A small circuit board, 40 x 40 mm, sits on top of a laser head above its fan and needs a cover against fingers and dropped screws. Four M3 screws on a 32 mm square come through from above, and spacers hold the cover 11 mm over the board. The supply plug, about 10 x 6 mm, stands upright on the board with its middle 15.5 mm left of centre and its long side front to back. It must come out with the cover in place. The board works at 12 V and stays a little warm, and service staff want to look at it without taking anything apart. The head moves constantly, so the cover should be light. Plan for 20,000 a year.

Service staff want to see the board, so the lid is clear acrylic. It is a flat piece, and laser cutting gives outline, holes and notch in one pass, with clean edges and no tool.

It has the board's 40 x 40 mm outline with 4 mm corner radii, so nothing stands out from the moving head. Four 3.4 mm holes match the screws. At 2.5 mm thick it weighs about 4 g: 40 x 40 x 2.5 mm at 1.19 g/cm³, less the cuts.

For the plug, an open notch in the left edge is better than a hole, as the lead can be laid in from the side. It is 8 mm deep and 12 mm wide. That leaves 0.5 mm behind the plug and 1 mm at each end, so the plug pulls straight up.

The part in build123d (millimetres):

```python
"""Driver lid."""

from build123d import *

M3_HOLE = 3.4
SINK = 40
FAN_HOLES = 32
LID_NOTCH = (8, 12)
PANEL_T = 2.5
CUT = Mode.SUBTRACT


def drilled_plate(width, height, corner, thickness, holes, d):
    with BuildPart() as part:
        with BuildSketch():
            RectangleRounded(width, height, corner)
            with GridLocations(*holes, 2, 2):
                Circle(d / 2, mode=CUT)
        extrude(amount=thickness)
    return part.part


with BuildPart() as part:
    add(drilled_plate(SINK, SINK, 4, PANEL_T, (FAN_HOLES, FAN_HOLES), M3_HOLE))
    with BuildSketch():
        with Locations((-SINK / 2, 0)):
            RectangleRounded(2 * LID_NOTCH[0], LID_NOTCH[1], 1.5)  # for the laser's plug
    extrude(amount=PANEL_T, mode=CUT)

result = part.part
```
